- Swings a robot's claw through 190°, driven by a sliding rack.
- Datum: the rack's middle plane; outward is positive.
- Rack: module 2, 20°, 22 mm round bar, pitch line 17 mm from the shaft's axis and 4 mm from the bar's own.
- Bushes: 20 mm bore. Their flanges face each other at -49.5 and 12.5, and the bore between them is 40 mm.
- Claw flange: 20 mm bore from 24.5 to 44, driven by an 8 mm cross pin at 36.
- A clutch spring presses outward with 4.4 kN on a circlip for 20 mm shafts, inner face at 47.2, and through the clutch it presses the flange inward as hard.
- Room: a closed cap at -63, a motor's side at 51.
- Torque: the clutch slips at 58 N m.
- Greased; 25 a year.

A pitch radius of 17 mm at module 2 makes 17 teeth, whose root circle of 29 mm is bigger than the 20 mm bores. So I cut the pinion on the shaft itself and need no key.

The tooth force is 58/0.017 = 3.4 kN. The face is 22 mm wide, but the round rack's teeth only about 20 mm, so the root sees about 3,400/(20 x 2 x 0.3) = 280 MPa. C45 with hardened teeth takes that.

Between the bushes the shaft is 28 mm thick, and its shoulders leave 0.2 mm of play at each flange. The journals are ground to 19.96 mm. The torque loads the 8 mm pin with 58/0.02 = 2.9 kN on each side. The pin alone also keeps the flange from sliding inward under the spring's 4.4 kN, which adds 2.2 kN on each side along the shaft. Together that is √(2.9² + 2.2²) = 3.6 kN, or 72 MPa in shear, which a steel pin takes.

The shaft runs from -62 to 50, 1 mm clear of cap and motor, with the circlip's groove close to the outer end. It is turned, hobbed, hardened and ground.

The model, in CadQuery:

```python
"""Wrist shaft."""

from math import acos, cos, pi, radians, sin, tan
import cadquery as cq

PIVOT_D = 20
BUSH_FLANGE = 1.5
WRIST_MODULE = 2
WRIST_TEETH = 17
WRIST_FACE = 22
CROSS_TUBE_Z = (-66, 24)
CAP_SPIGOT = 15
WRIST_BUSH_L = 10
END_PLAY = 0.4
FLANGE_PIN_Z = 36
WRIST_SHAFT_END = 50
LINING_T = 2
THRUST_T = 4
CLUTCH_GAP = 1
BACKING_T = 4
DISC_SPRING_H = 2.7
WRIST_GROOVE = (19, 1.3)
WRIST_BACKLASH = 0.1
CLAW_X = 64
CLAW = (65, 90)


def both(size):
    return (-size / 2, size / 2)


def gear(module, teeth, span, backlash):
    """Involute teeth of 20 degrees, one of them on +x."""
    pitch_r, pressure = module * teeth / 2, radians(20)
    base, root, tip = pitch_r * cos(pressure), pitch_r - 1.25 * module, pitch_r + module
    radii = [root + (tip - root) * k / 5 for k in range(6)]

    def flank(radius, k, side):
        roll = acos(min(base / radius, 1))
        half = pi / (2 * teeth) - backlash / (2 * pitch_r) + tan(pressure) - pressure - tan(roll) + roll
        angle = 2 * pi * k / teeth + side * half
        return radius * cos(angle), radius * sin(angle)

    outline = cq.Workplane("XY", origin=(0, 0, span[0])).moveTo(*flank(root, 0, -1))
    for k in range(teeth):
        if k:
            outline = outline.lineTo(*flank(root, k, -1))
        middle = 2 * pi * k / teeth
        outline = (
            outline.spline([flank(r, k, -1) for r in radii[1:]], includeCurrent=True)
            .threePointArc((tip * cos(middle), tip * sin(middle)), flank(tip, k, 1))
            .spline([flank(r, k, 1) for r in radii[-2::-1]], includeCurrent=True)
        )
    return outline.close().extrude(span[1] - span[0])


CLAW_WALL = 2
CLAW_FACE = CLAW_X - CLAW[0] / 2
LINING_Z = (CLAW_FACE - LINING_T, CLAW_FACE + CLAW_WALL)
THRUST_Z = LINING_Z[1] + LINING_T
BACKING_Z = THRUST_Z + THRUST_T + CLUTCH_GAP
WRIST_CLIP_Z = BACKING_Z + BACKING_T + DISC_SPRING_H
BUSH_SEATS = (CROSS_TUBE_Z[0] + CAP_SPIGOT, CROSS_TUBE_Z[1] - WRIST_BUSH_L)  # the faces that the two bushes' flanges lie on
SHAFT_SHOULDERS = (BUSH_SEATS[0] + BUSH_FLANGE + END_PLAY / 2, BUSH_SEATS[1] - BUSH_FLANGE - END_PLAY / 2)
JOURNAL_D, JOURNALS = PIVOT_D - 0.04, [(BUSH_SEATS[0] - WRIST_BUSH_L - 1, SHAFT_SHOULDERS[0]), (SHAFT_SHOULDERS[1], WRIST_SHAFT_END)]

r, ((start, inner), (outer, end)) = JOURNAL_D / 2, JOURNALS
root, near = WRIST_GROOVE[0] / 2, WRIST_CLIP_Z - 0.1
shaft = (
    cq.Workplane("XZ")
    .polyline([(0, start), (r - 1, start), (r, start + 1), (r, inner), (14, inner), (14, outer), (r, outer), (r, near), (root, near),
               (root, near + WRIST_GROOVE[1]), (r, near + WRIST_GROOVE[1]), (r, end - 0.4), (r - 0.4, end), (0, end)])
    .close()
    .revolve(360, (0, 0, 0), (0, 1, 0))
)
flange_pin_hole = cq.Workplane("YZ", origin=(0, 0, FLANGE_PIN_Z)).circle(8 / 2).extrude(PIVOT_D / 2, both=True)

result = gear(WRIST_MODULE, WRIST_TEETH, both(WRIST_FACE), WRIST_BACKLASH).union(shaft).cut(flange_pin_hole)
```
